- Closes a servo's gear room, steadies its shafts and carries the servo in its chassis.
- Datum: middle of the lower seam, z up.
- Deck below: 40 x 20 mm, corners 0.7; lips 37.7 x 17.7, 1.1 high; 0.6 mm sealing ring.
- M2 screws from below at (±17.6, ±7.6), tips at z 5.3.
- Chassis at z 0.2: screws in 4.4 mm grommets on 48.5 x 10.
- x −10: 6 mm shaft; bearing 10 x 2.5 from z 8.7, up to 430 N; above it a shim 8 x 0.1 and a shaft ring 6 x 0.8. Arm from z 13.5. Gear 17.6 across, z 0.2 to 5.4. Its 2.5 mm pin, 5.6 off axis, reaches z 8.2, points to −x at neutral, and must be stopped 95° either way against 439 N.
- x 1.1: wheel 15.4 across, z 5.6 to 8.4.
- x 1.1 and 10.55: pin bushes 4 x 2.1, collars 5 x 0.3, undersides at z 8.6. The 2 mm pin at x 1.1 reaches z 10.9.
- Label 10 x 15.6 on top.
- IP54. 100,000 a year.

Flange, bearing seat, bushes and stops have to agree in position, so I mould them as one piece in glass-filled nylon, drafted 1° outside and 0.5° inside.

Walls are 1.1 mm at the seam. The 17.6 mm gear nearly fills the width, so the wall is relieved to clear it by at least 0.15 mm. The roof is cored out between the seats, with 0.8 mm webs left to tie them.

The bearing seat is 9.95 mm with eight crush ribs. Above it, a 7.25 mm gland squeezes the shaft ring by about 21%.

Two lugs, 2.6 mm thick, stand out from the side walls under the roof and meet the pin at 95°. With 439 N near its free end, a lug alone would bend at the root, so a 1.2 mm brace runs from that end past the wheel to the side wall.

The ears are 2.4 mm thick, each with a sloping rib. Their holes open outward through 2.7 mm slots. The screws cut about 5 mm of thread in 1.7 mm pilots.

CAD program (CadQuery, mm):

```python
"""Top cover."""

import cadquery as cq

CASE_L, CASE_W, CASE_R = 40, 20, 0.7
Z_COVER = 28
Z_SHOULDER = 37.7
Z_PLATFORM = 39.4
Z_PAD = 39.7
Z_BOSS = 40.7
DRAFT, BORE_DRAFT = 1, 0.5
EDGE_R, ROOT_R = 0.2, 0.3  # outside edges; inside corners of the mouldings
SCREW_X, SCREW_Y = 17.6, 7.6
SCREWS = [(sx * SCREW_X, sy * SCREW_Y) for sx in (-1, 1) for sy in (-1, 1)]
SCREW_D = 2
LEAD_IN = 0.3
MESH_2 = (0.3, 20, (12, 0.4, 4.4), (51, -0.4, 15.65))
MESH_4 = (0.6, 25, (9, 0.2, 6.85), (28, -0.2, 17.6))  # 292 N at stall: 225 MPa at the root of the brass tooth


def pinion(mesh):
    """Module, teeth, shift, pressure angle and tip diameter of a mesh's small gear."""
    module, angle, (teeth, shift, tip), _ = mesh
    return module, teeth, shift, angle, tip


def wheel(mesh):
    module, angle, _, (teeth, shift, tip) = mesh
    return module, teeth, shift, angle, tip


def centres(mesh):
    return mesh[0] * (pinion(mesh)[1] + wheel(mesh)[1]) / 2


def tip_d(gear):
    return gear[4]


X_OUT = -10
X_MID = X_OUT + centres(MESH_4)  # centre pin
X_END = X_MID + centres(MESH_2)  # end pin
TRAVEL, OVERTRAVEL = 90, 5  # to each side of neutral; the stop lies a little further
Z_UNDER = 23.1
Z_CEILING = 36.7
Z_ROOF = 38.25
Z_PINION_TOP = 36.5
Z_OUTPUT = 28.2
OUTPUT_B = 5.2
END_PLAY = 0.1
BREAK = 0.1  # clearance round the centre pin, and run-in of the lead-in cones at the bush seats
MID_PIN_D = 2
MID_PIN_L = 15.8
BUSH_D, BUSH_L, COLLAR_D, COLLAR_T, BUSH_BOSS, PLASTIC_PRESS = 4, 2.1, 5, 0.3, 6.2, 0.04  # a bush is drawn without its knurl
Z_TOP_BUSH = Z_PINION_TOP + END_PLAY
BEARING_OD = 10
BEARING_W = 2.5
SEAT_PRESS, RIB_PRESS, SEAT_BOSS_D = 0.05, 0.15, 12.4  # a bearing's seat and its ribs
SEAT_RIBS, CRUSH_R = 8, 0.3  # crush ribs take up the mouldings' tolerance
RELIEF_D, RELIEF_H = 8.2, 0.15  # clears the inner ring
STOP_D = 2.5
COVER_WALL = 1.1
EAR_SPAN, EAR_W, EAR_R, Z_EAR, EAR_T = 54, 18.4, 1.2, 28.2, 2.4
MOUNT_X, MOUNT_Y, MOUNT_D, MOUNT_SLOT = 48.5, 10, 4.4, 2.7  # standard servo bay: four screws in rubber grommets
RIB_T, RIB_H, RIB_END, RIB_R = 1.2, 1.5, 26.6, 0.5
STEP_D, PLATFORM_W, PLATFORM_R, NOSE_R = 19.5, 18, 1, 6
PAD_X0, PAD_X1, PIN_PAD_D = 1.8, 14, 4
BOSS_D, CROWN_D, CROWN_H, SHAFT_HOLE = 13, 11.2, 0.2, 6.5
DIMPLE_AT, DIMPLE_D, DIMPLE_DEEP, PIP_D = (-1.9, -4.6), 2.4, 0.3, 0.8
GLAND_D = 7.25
GLAND_H = 0.97
GLAND_LIP_D = 6.2
CORNER_BOSS_D, PILOT_D = 3.5, 1.7
LUG_T, LUG_FROM, LUG_TO, WEB_T = 2.6, 5.1, 9.4, 0.8
BRACE_T, BRACE_L, BRACE_ANGLE = 1.2, 7, 45  # from each lug's free end, past the 15.4 mm wheel, to the side wall
PILOT_PLAY = 0.05
GEAR_CLEAR = 0.2


def level(z, base):
    """The plane at height z in a piece whose origin stands at height base."""
    return cq.Workplane("XY", origin=(0, 0, z - base))


def edges_at(body, z):
    """The edges that lie flat at height z."""
    return body.edges().filter(lambda e: all(abs(p.z - z) < 0.001 for p in (e.startPoint(), e.Center(), e.endPoint())))


def rounded(length, width, radius):
    """A rectangle with rounded corners."""
    return cq.Sketch().rect(length, width).vertices().fillet(radius).reset()


def seat_ribs(z):
    """The crush ribs of a bearing's seat."""
    return (
        cq.Workplane("XY", origin=(X_OUT, 0, z))
        .polarArray((BEARING_OD - RIB_PRESS) / 2 + CRUSH_R, 180 / SEAT_RIBS, 360, SEAT_RIBS)
        .circle(CRUSH_R)
        .extrude(BEARING_W - LEAD_IN)
    )


base = Z_COVER
case = rounded(CASE_L, CASE_W, CASE_R)
cover = (
    level(base, base).placeSketch(case).extrude(Z_EAR - base)
    .union(level(Z_EAR, base).placeSketch(case).extrude(Z_SHOULDER - Z_EAR, taper=DRAFT))
    .faces(">Z").edges().fillet(EDGE_R / 2)
)

# Mounting ears with open holes, and a rib on each
ear_outline = (
    rounded(EAR_SPAN, EAR_W, EAR_R)
    .rarray(MOUNT_X, MOUNT_Y, 2, 2).circle(MOUNT_D / 2, mode="s").reset()
    .rarray(EAR_SPAN, MOUNT_Y, 2, 2).rect(EAR_SPAN - MOUNT_X, MOUNT_SLOT, mode="s").reset()
)
ears = (
    level(Z_EAR, base).placeSketch(ear_outline).extrude(EAR_T)
    .edges("|Z")
    .filter(lambda e: abs(e.Center().x) > MOUNT_X / 2 and abs(abs(abs(e.Center().y) - MOUNT_Y / 2) - MOUNT_SLOT / 2) < 0.01)
    .fillet(LEAD_IN)
)
cover = cover.union(ears)
root = CASE_L / 2 - EDGE_R
rib_h = EAR_T - EDGE_R
for side in (-1, 1):
    outline = cq.Workplane("YZ", origin=(side * root, 0, Z_EAR + EAR_T + RIB_H - base - rib_h / 2)).rect(RIB_T, rib_h)
    section = cq.Face.makeFromWires(outline.val())
    section = section.fillet2D(RIB_R, section.Vertices())
    cover = cover.union(cq.Solid.extrudeLinear(section, cq.Vector(side * (RIB_END - root), 0, -RIB_H)))

# Platform over the gears, label pad and output boss
platform_end = PAD_X1 - PLATFORM_R
platform = (
    cq.Sketch()
    .push([(X_OUT, 0)]).circle(STEP_D / 2).reset()
    .push([((X_OUT + platform_end) / 2, 0)]).rect(platform_end - X_OUT, PLATFORM_W).reset()
    .push([(X_END, 0)]).circle(NOSE_R).reset()
    .clean()
)
cover = (
    cover.union(level(Z_SHOULDER, base).placeSketch(platform).extrude(Z_PLATFORM - Z_SHOULDER))
    .faces(">Z").edges().fillet(EDGE_R)
)
pad = (
    cq.Sketch()
    .push([((PAD_X0 + PAD_X1) / 2, 0)]).rect(PAD_X1 - PAD_X0, PLATFORM_W).reset()
    .vertices(">X").fillet(PLATFORM_R).reset()
    .push([(X_MID, 0)]).circle(PIN_PAD_D / 2).reset()
    .clean()
)
cover = (
    cover.union(level(Z_SHOULDER, base).placeSketch(pad).extrude(Z_PAD - Z_SHOULDER))
    .faces(">Z").edges().fillet(EDGE_R / 2)
)
cover = (
    cover.union(level(Z_PLATFORM, base).center(X_OUT, 0).circle(BOSS_D / 2).extrude(Z_BOSS - CROWN_H - Z_PLATFORM, taper=DRAFT))
    .faces(">Z").edges().fillet(EDGE_R)
)
cover = (
    cover
    .union(level(Z_BOSS - CROWN_H, base).center(X_OUT, 0).circle(CROWN_D / 2).extrude(CROWN_H, taper=30))
    .cut(level(Z_PLATFORM - DIMPLE_DEEP, base).center(*DIMPLE_AT).circle(DIMPLE_D / 2 - DIMPLE_DEEP).extrude(DIMPLE_DEEP, taper=-45))
    .union(level(Z_PLATFORM - DIMPLE_DEEP, base).center(*DIMPLE_AT).circle(PIP_D / 2).extrude(DIMPLE_DEEP / 2, taper=30))
)

# Gear room, cored out under the platform
room = rounded(CASE_L - 2 * COVER_WALL, CASE_W - 2 * COVER_WALL, CORNER_BOSS_D / 2)
cover = cover.cut(level(base, base).placeSketch(room).extrude(Z_CEILING - base, taper=BORE_DRAFT))
cover = edges_at(cover, Z_CEILING - base).fillet(ROOT_R)
cover = cover.cut(
    level(base, base).center(X_OUT, 0)
    .circle(tip_d(wheel(MESH_4)) / 2 + GEAR_CLEAR)
    .extrude(Z_OUTPUT + OUTPUT_B + LEAD_IN - base, taper=BORE_DRAFT)
)
core_end = PAD_X1 - COVER_WALL
core = (
    cq.Sketch()
    .push([(X_OUT, 0)]).circle(STEP_D / 2 - COVER_WALL).reset()
    .push([((X_OUT + core_end) / 2, 0)]).rect(core_end - X_OUT, PLATFORM_W - 2 * COVER_WALL).reset()
    .push([(X_END, 0)]).circle(NOSE_R - COVER_WALL).reset()
    .clean()
    .push([(X_OUT, 0)]).circle(SEAT_BOSS_D / 2, mode="s").reset()
    .push([(X_MID, 0), (X_END, 0)]).circle(BUSH_BOSS / 2, mode="s").reset()
    .rect(CASE_L, WEB_T, mode="s")
    .push([(X_OUT, 0), (X_MID, 0), (X_END, 0)]).rect(WEB_T, CASE_W, mode="s").reset()
    .clean()
)
cover = cover.cut(level(Z_CEILING, base).placeSketch(core).extrude(Z_ROOF - Z_CEILING))
cover = edges_at(cover, Z_ROOF - base).fillet(EDGE_R)

# Screw bosses, and the two stop lugs with their braces
lead_in = cq.Solid.makeCone(SCREW_D / 2, PILOT_D / 2 - EDGE_R / 2, LEAD_IN)
cover = (
    cover
    .union(level(base, base).pushPoints(SCREWS).circle(CORNER_BOSS_D / 2).extrude(Z_CEILING - base, taper=-BORE_DRAFT))
    .cut(level(base, base).pushPoints(SCREWS).circle(PILOT_D / 2).extrude(Z_CEILING - base, taper=BORE_DRAFT))
    .cut(level(base, base).pushPoints(SCREWS).eachpoint(lambda loc: lead_in.moved(loc), True))
)
stops = [
    cq.Location((X_OUT, 0, 0), (0, 0, 1), s * (180 - TRAVEL - OVERTRAVEL)) * cq.Location((LUG_FROM, -s * (STOP_D + LUG_T) / 2, 0))
    for s in (-1, 1)
]
braces = [
    stop * cq.Location((0, -s * LUG_T / 2, 0), (0, 0, 1), -s * BRACE_ANGLE) * cq.Location((BRACE_L / 2, s * BRACE_T / 2, 0))
    for s, stop in zip((-1, 1), stops)
]
for bottom, top, reach in ((Z_OUTPUT + OUTPUT_B + LEAD_IN, Z_CEILING, LUG_TO), (Z_CEILING, Z_ROOF, STEP_D / 2 - COVER_WALL)):
    lugs = (
        cq.Sketch()
        .push(braces).rect(BRACE_L, BRACE_T).reset()
        .rect(CASE_L, 2 * reach, mode="i")
        .push([stop * cq.Location(((reach - LUG_FROM) / 2, 0, 0)) for stop in stops]).rect(reach - LUG_FROM, LUG_T).reset()
        .clean()
    )
    cover = cover.union(level(bottom, base).placeSketch(lugs).extrude(top - bottom))

# Seats of the bearing, shaft ring and bushes
seat, top = (BEARING_OD - SEAT_PRESS) / 2, BEARING_W + RELIEF_H
bore = (
    cq.Workplane("XZ", origin=(X_OUT, 0, Z_CEILING - base))
    .polyline([
        (0, 0), (seat + EDGE_R, 0), (seat, LEAD_IN), (seat, BEARING_W), (RELIEF_D / 2, BEARING_W), (RELIEF_D / 2, top), (GLAND_D / 2, top),
        (GLAND_D / 2, top + GLAND_H), (GLAND_LIP_D / 2, top + GLAND_H), (SHAFT_HOLE / 2, Z_BOSS - Z_CEILING), (0, Z_BOSS - Z_CEILING),
    ])
    .close()
    .revolve(360, (0, 0, 0), (0, 1, 0))
)
cover = cover.cut(bore).union(seat_ribs(Z_CEILING + LEAD_IN - base))
bushes = [(X_MID, 0), (X_END, 0)]
bush_lead_in = cq.Solid.makeCone(BUSH_D / 2 + EDGE_R, BUSH_D / 2 - BREAK, LEAD_IN)
cover = (
    cover
    .cut(level(Z_CEILING, base).pushPoints(bushes).circle((BUSH_D - PLASTIC_PRESS) / 2).extrude(Z_TOP_BUSH + BUSH_L + PILOT_PLAY - Z_CEILING))
    .cut(level(Z_CEILING, base).pushPoints(bushes).circle(COLLAR_D / 2 + PILOT_PLAY).extrude(Z_TOP_BUSH + COLLAR_T - Z_CEILING))
    .cut(level(Z_TOP_BUSH + COLLAR_T, base).pushPoints(bushes).eachpoint(lambda loc: bush_lead_in.moved(loc), True))
    .cut(level(Z_CEILING, base).center(X_MID, 0).circle(MID_PIN_D / 2 + BREAK).extrude(Z_UNDER + MID_PIN_L + PILOT_PLAY - Z_CEILING))
)

result = cover
```
